- Closes the front of an instrument cabinet and carries its stop and reset buttons.
- Datum: middle of the front, on top of the bottom plate; x to the right, z up.
- Corner posts begin at x = ±354. Each has an upright groove 2.4 mm wide and 5 deep.
- The deck's underside is at z = 158.
- The bottom plate has M4 threads at x = −255, 0 and 255, 15 mm behind the grooves' middle plane.
- Buttons are 22 mm devices to IEC 60947-5-1 (22.3 mm hole, 3.2 mm key notch reaching 13 mm from the centre) at x = 324, z = 106 and 52.
- The cabinet holds mains, so the panel is earthed by a 6.3 mm tab, welded to its inner face at x = −300, z = 30.
- The stop button may be struck with 100 N.
- Wet wiping; 100 a year.

The grooves ask for plain sheet at both ends, and the threads in the floor ask for a foot. One piece of 2 mm DC01 gives both: laser-cut, bent once along the lower edge, given its earth tab and powder-coated. The tab is a bought part, which the program leaves out; it is welded to the bare sheet, and its blade is masked for the coating, as powder would insulate either joint. No tool is needed for 100 a year.

The sheet is 717.2 × 157.6 mm, which leaves 0.4 mm at each groove's floor and under the deck. The flange is 24 mm deep with three 4.5 mm holes. It stops 5 mm short of each post, and notches 2.5 mm wide at its ends let the bend form without tearing.

The stop button is 30 mm from the post. A blow of 100 N bends the sheet there with 3,000 N mm. About 109 mm of the sheet's height is left above, between and below the holes, so the stress is 3,000 / (109 × 2² / 6) = 41 MPa, below the steel's yield. The key notches point upward and keep the buttons from turning.

The part in CadQuery (millimetres):

```python
"""Front panel, seen from outside: x to the right, y up from the bottom plate (the brief's z), z outward from the sheet's inner face."""

import math

import cadquery as cq

DECK_TOP = 184
PLATE = 12
CABINET_LENGTH = 784
CORNER = 38
PAD_HEIGHT = 2
FLOOR_TOP, DECK_UNDER = PAD_HEIGHT + PLATE, DECK_TOP - PLATE
POST_HEIGHT = DECK_UNDER - FLOOR_TOP
POST_X = CABINET_LENGTH / 2 - CORNER
POST_GROOVE = (2.4, 5)
PANEL, PANEL_PLAY, PANEL_FLANGE, FLANGE_SCREWS, RELIEF = 2, 0.4, 24, (-255, 0, 255), (2.5, 6)
BUTTON_X = 324
STOP_Z = 120
RESET_Z = 66
BUTTON_HOLE = 22.3
KEY_NOTCH = (3.2, 13)
CLEARANCE = {2: 2.4, 2.5: 2.9, 3: 3.4, 4: 4.5, 5: 5.5, 6: 6.6}

PANEL_HEIGHT, PANEL_WIDTH, FLANGE_WIDTH = POST_HEIGHT - PANEL_PLAY, 2 * (POST_X + POST_GROOVE[1] - PANEL_PLAY), 2 * (POST_X - 5)
BUTTONS = [(BUTTON_X, z - FLOOR_TOP) for z in (STOP_Z, RESET_Z)]


def flanged(sheet, width, length, holes, t=PANEL):
    """Gives a sheet t thick a flange of the given width, bent inward along its lower edge, y = 0."""
    relief_x = (width + RELIEF[0]) / 2
    sheet = (
        sheet
        .cut(cq.Workplane("XY").rect(width, 4 * t).extrude(t))
        .cut(
            cq.Workplane("XY")
            .pushPoints([(-relief_x, 0), (relief_x, 0)])
            .rect(RELIEF[0], 2 * RELIEF[1])
            .extrude(t)
        )
    )
    c = math.sqrt(0.5)
    flange = (
        cq.Workplane("YZ")
        .moveTo(2 * t, t)
        .threePointArc((2 * t * (1 - c), t * (2 * c - 1)), (0, -t))
        .lineTo(0, t - length)
        .lineTo(t, t - length)
        .lineTo(t, -t)
        .threePointArc((t * (2 - c), t * (c - 1)), (2 * t, 0))
        .close()
        .extrude(width / 2, both=True)
    )
    screws = (
        cq.Workplane("XZ")
        .pushPoints([(x, t - length + 8) for x in holes])
        .circle(CLEARANCE[4] / 2)
        .extrude(-t)
    )
    return sheet.union(flange).cut(screws)


def front_face():
    """The sheet with the holes of the 22 mm panel devices, each with the notch that keeps it from turning."""
    return (
        cq.Workplane("XY")
        .moveTo(0, PANEL_HEIGHT / 2)
        .rect(PANEL_WIDTH, PANEL_HEIGHT)
        .extrude(PANEL)
        .cut(cq.Workplane("XY").pushPoints(BUTTONS).circle(BUTTON_HOLE / 2).extrude(PANEL))
        .cut(
            cq.Workplane("XY")
            .pushPoints([(x, y + KEY_NOTCH[1] / 2) for x, y in BUTTONS])
            .rect(*KEY_NOTCH)
            .extrude(PANEL)
        )
    )


result = flanged(front_face(), FLANGE_WIDTH, PANEL_FLANGE, FLANGE_SCREWS)
```
